- Function: hangs a steel rod from a cross pin, so that it can swing. The rod carries the springs that press a crane drive's tyre against its rail.
- Pin: 19.9 mm in diameter, level, held in two side plates whose inner faces are 38 mm apart.
- Rod: 14.9 mm in diameter, square to the pin and midway between the plates. Its flat end lies 13 mm below the pin's axis.
- The tyre's tread passes 37 mm from the pin's axis.
- Pull of the rod: 1,400 N, steady. Swing: a few degrees as the tyre wears or the rail is uneven.
- Greased yearly; workshop dust, -15 to +40 °C.
- 1,500 a year, from our own machine shop.

Eye and rod in one piece would mean a forging or much cutting. Two turned pieces, welded together, are simpler at 1,500 a year, so the eye is a short piece of S355 bar with a 20 mm bore.

It is 34 mm long, which leaves 2 mm to each side plate and spreads the load: 1,400 N / (20 x 34) = 2 MPa on the pin. The bare bore can bear that with grease and a few degrees of swing.

Outside it measures 34 mm. The two walls beside the pin then see 1,400 / (2 x 7 x 34) = 3 MPa, and the tyre stays 20 mm away.

A flat seat, 15 mm across and 4 deep, is sunk in the side for the rod. Even at its shallowest it is 2.3 mm deep, so it holds the rod square and central for welding. Only 3 mm of wall remain between seat and bore, but the pin bears on the opposite side.

The part in FreeCAD (millimetres):

```python
"""Rod eye. The pin's axis is z, and one end of the eye lies at z = 0. The rod's side is +x, which points down in use."""

import FreeCAD as App
import Part
from FreeCAD import Vector

PIN_D = 20
EYE_D, EYE_L, EYE_SEAT = 34, 34, 4
ROD_D = 15
ROD_EYE = (PIN_D, EYE_D, EYE_L, 1)


def ring(bore, outside, length, edge=0.0):
    part = Part.makeCylinder(outside / 2, length).cut(Part.makeCylinder(bore / 2, length))
    if edge:
        part = part.makeChamfer(edge, [e for e in part.Edges if isinstance(e.Curve, Part.Circle)])
    return part


eye = ring(*ROD_EYE)
# seat for the welded rod, cut from 1 mm outside the eye
seat = Part.makeCylinder(
    ROD_D / 2, EYE_SEAT + 1, Vector(EYE_D / 2 - EYE_SEAT, 0, EYE_L / 2), Vector(1, 0, 0)
)
eye = eye.cut(seat)

result = eye
Part.show(result)
```
